- This cover closes an electrical box on a round column, and carries its connectors.
- Datum: the column's axis, and the tray's lower edge as height 0. The column is 20.6 mm across.
- The tray is 108 mm wide outside, of 1.52 mm sheet. Its front lips start at height 5 and lie 52.5 mm before the axis, with M3 nuts 44 mm either side of centre at heights 26 and 218.
- The tray's top edges fall forward at 45°, from height 275 at the column to 232 at the lips. A seal there needs 2.1 mm.
- Connectors: a snap-in mains inlet, opening 47.5 x 27.5; two motor sockets, opening 22 x 22, flange 45 x 28, screws 36 apart; one 12 mm round socket. An M4 earth stud.
- Plugs are pushed in by hand. Drips fall from above; a 50 W supply inside needs air, which leaves by slots high in one side of the tray.
- 200 a year.

A flat face, a sloping top and a floor make one sheet with two bends, so I laser-cut it from 1.52 mm DC01 and fold it at 45° and 90°. No tool is needed at 200 a year.

The face and slant are 110 mm wide, 1 mm past the tray on each side, so drips run off outside. The floor is 104.4 mm wide and goes between the tray's sides. It has nine slots, 20 x 3 mm, for air, where water cannot fall in.

The motor and round sockets sit in a row on the slant, 29 mm up from the bend, and their plugs are reached from above. The motor sockets are 32 mm apart, which leaves 4 mm between their flanges. Their screws go into clinch nuts, since the sheet is too thin to tap. Water running down the slant would creep under bare flanges onto the electrics, so each of the three sockets sits on a gasket of soft 1 mm rubber: 45 x 28 mm with a 22 mm square opening under each motor socket, and a ring 12 mm inside and 15 mm outside under the round one. The gaskets' screw holes are punched 2.5 mm, so the rubber closes round the M3 screws. Flange, gasket, sheet and nut are 3 + 1 + 1.5 + 1.5 = 7 mm, so screws 8 mm long fill the nuts. The mains inlet is low on the face. The slant is 63 mm long, with a shallow notch round the column. Edges are broken 0.3 mm before powder coating.

The model, in CadQuery:

```python
"""Box front. x runs to the left as seen from the front; y runs up, with the tray's lower edge at 211; z runs back from the face's outside, with the column's axis at 54."""

import math
import cadquery as cq

COLUMN_D = 20.637
SHEET = 1.52
BOX_EDGE_BREAK = 0.3  # brushed
BOX_BACK, BOX_FRONT, BOX_W, BOX_BOTTOM, BOX_KNEE = COLUMN_D / 2, 54, 108, 211, 447
SLANT_L = 63
EAVES = 1
BOX_SCREW_Y, BOX_SCREW_Z = 44, (237, 429)
INLET_Z, INLET_CUT = 236, (47.5, 27.5)
SOCKET_AT, SOCKET_Y, SOCKET_SCREW_SPAN, SOCKET_CUT, ROUND_SOCKET_Y = 29, (-31, 1), 36, 22, 34
FRONT_EARTH_AT = (-31, 262)


def across(width):
    return -width / 2, width / 2


BEND_R = 2 * SHEET  # outside
FRONT_SCREWS = [(y, z) for z in BOX_SCREW_Z for y in (-BOX_SCREW_Y, BOX_SCREW_Y)]
SOCKET_SCREWS = [(SOCKET_AT + s, y) for y in SOCKET_Y for s in across(SOCKET_SCREW_SPAN)]
CLINCH_HOLE = 4.2


def rounded(width, height):
    return cq.Sketch().rect(width, height).vertices().fillet(1)


def is_cut_edge(edge):
    """Whether an edge is on the sheet's outline, its vents or its windows, not through its thickness or along a bend."""
    through = abs(edge.Length() - SHEET) < 0.001
    along_bend = edge.BoundingBox().xlen > 100 and edge.Center().z < 5
    return not through and not along_bend


# The floor goes between the tray's sides; front and slant cover its edges.
w, wide = BOX_W / 2 - SHEET - 0.3, BOX_W / 2 + EAVES
back = BOX_FRONT - BOX_BACK - BEND_R - 0.3
notch = (BOX_FRONT - BOX_BACK - 0.3) * math.sqrt(2) - SHEET  # round the column
rise, skew = SLANT_L / math.sqrt(2), SHEET / math.sqrt(2)
knee = BEND_R * math.tan(math.radians(22.5))  # from the sharp corner to either end of the bend
knee_rise = knee / math.sqrt(2)

face_plane = cq.Workplane("XY")
slant_plane = cq.Workplane(cq.Plane(origin=(0, BOX_KNEE, 0), xDir=(1, 0, 0), normal=(0, -1, 1)))
floor_plane = cq.Workplane("XZ", origin=(0, BOX_BOTTOM, 22))

# floor, front and slant in one bent strip
front = (
    cq.Workplane("YZ", origin=(-wide, 0, 0))
    .moveTo(BOX_BOTTOM, back)
    .lineTo(BOX_BOTTOM, BEND_R)
    .tangentArcPoint((BOX_BOTTOM + BEND_R, 0), relative=False)
    .lineTo(BOX_KNEE - knee, 0)
    .tangentArcPoint((BOX_KNEE + knee_rise, knee_rise), relative=False)
    .lineTo(BOX_KNEE + rise, rise)
    .lineTo(BOX_KNEE + rise - skew, rise + skew)
    .lineTo(BOX_KNEE + knee_rise - skew, knee_rise + skew)
    .tangentArcPoint((BOX_KNEE - knee, SHEET), relative=False)
    .lineTo(BOX_BOTTOM + BEND_R, SHEET)
    .tangentArcPoint((BOX_BOTTOM + SHEET, BEND_R), relative=False)
    .lineTo(BOX_BOTTOM + SHEET, back)
    .close()
    .extrude(2 * wide)
)
front = front.edges("|(0,-1,1)").fillet(2)

# narrower at the floor
sides = (
    cq.Workplane("XY")
    .pushPoints([(-w - 5, BOX_BOTTOM), (w + 5, BOX_BOTTOM)])
    .rect(10, 10)
    .extrude(BOX_FRONT, both=True)
)
front = front.cut(sides)
front = front.edges("|Z and (<X or >X)").fillet(1)

front = (
    front
    .copyWorkplane(slant_plane)
    .polyline([(9, SLANT_L), (6, notch), (-6, notch), (-9, SLANT_L)])
    .close()
    .cutBlind(SHEET)
    # IEC 60320 C14 inlet
    .copyWorkplane(face_plane)
    .pushPoints([(0, INLET_Z)])
    .placeSketch(rounded(*INLET_CUT))
    .cutBlind(SHEET)
    # motor sockets; these and the round one sit on 1 mm rubber gaskets
    .copyWorkplane(slant_plane)
    .pushPoints([(-y, SOCKET_AT) for y in SOCKET_Y])
    .placeSketch(rounded(SOCKET_CUT, SOCKET_CUT))
    .cutBlind(SHEET)
    # air inlet
    .copyWorkplane(floor_plane)
    .rarray(9, 1, 9, 1)
    .slot2D(20, 3, 90)
    .cutBlind(-SHEET)
)

front = front.edges().filter(is_cut_edge).chamfer(BOX_EDGE_BREAK)

# round holes keep their sharp edges
front = (
    front
    .copyWorkplane(face_plane)
    .pushPoints(FRONT_SCREWS)
    .circle(3.4 / 2)
    .cutBlind(SHEET)
    .copyWorkplane(face_plane)
    .pushPoints([FRONT_EARTH_AT])
    .circle(4 / 2)
    .cutBlind(SHEET)
    .copyWorkplane(slant_plane)
    .pushPoints([(-y, s) for s, y in SOCKET_SCREWS])
    .circle(CLINCH_HOLE / 2)
    .cutBlind(SHEET)
    .copyWorkplane(slant_plane)
    .pushPoints([(-ROUND_SOCKET_Y, SOCKET_AT)])
    .circle(12.2 / 2)
    .cutBlind(SHEET)
)

result = front
```
